The shoulder and elbow of an underwater arm each turn on one long pin. Measured from the joint's middle plane, the outer fork's cheeks lie from 72 to 92 mm on both sides and are reamed to 25 mm. The inner link's self-lubricating bushes lie from 50 to 70 mm and also suit a 25 mm pin. A stalled joint loads the pin with about 53 kN. At one end a keeper is screwed to the fork. It has a tongue 12 mm wide and 4 mm deep that lies across the pin's end, and an M8 screw through its centre. The pin must turn only in the bushes, never in the fork. It lives in sea water and must come out on deck. Annual quantity: 24.

Load passes from bush to fork over 22 mm between their centres. Half of 53 kN on that arm bends the pin with 583 N·m, or about 380 MPa at 25 mm diameter. I take 17-4PH with 725 MPa yield, which leaves nearly a factor of two and needs no coating in sea water.

The pin is plain, 184 mm long and 24.97 mm across, flush with both fork faces. The 0.03 mm of play lets it slide in by hand but keeps it close in the fork.

A slot 12.1 mm wide and 4.2 mm deep across one end takes the keeper's tongue, so the pin cannot rotate in the aluminium and wear it. An M8 thread 20 mm deep holds the keeper's centre screw and later takes a puller. Slot and thread lie within the fork's cheek, outside the most heavily bent length; only the end of the tap drill's hole reaches 2.5 mm further.

The model, in CadQuery:

```python
"""Main pin. Its slotted end lies at z = 0, and the joint's middle plane at z = -92."""

import cadquery as cq

PITCH = {3: 0.5, 4: 0.7, 5: 0.8, 6: 1, 8: 1.25, 10: 1.5, 12: 1.75, 16: 2}
RUN = 0.05
EDGE = 0.5
PIN_FIT = 0.03
FORK = (72, 92)
MAIN_PIN = 25
TONGUE = (12, 4)


def pilot(d, depth):
    """Diameter and depth of the drill that goes before a tap."""
    return round(d - PITCH[d] + 0.01, 1), depth + 2 * PITCH[d]


def tapped(d, depth):
    """A blind tapped hole with its pilot, downward from z = 0."""
    pilot_d, pilot_depth = pilot(d, depth)
    return (
        cq.Workplane("XY").circle(d / 2).extrude(-depth)
        .union(cq.Workplane("XY").circle(pilot_d / 2).extrude(-pilot_depth))
    )


def plain_pin(d, length):
    return cq.Workplane("XY").circle(d / 2).extrude(-length).faces("<Z or >Z").edges().chamfer(EDGE)


slot = cq.Workplane("XY").rect(2 * MAIN_PIN, TONGUE[0] + 2 * RUN).extrude(-TONGUE[1] - 0.2)

result = plain_pin(MAIN_PIN - PIN_FIT, 2 * FORK[1]).cut(slot).cut(tapped(8, 20))
```
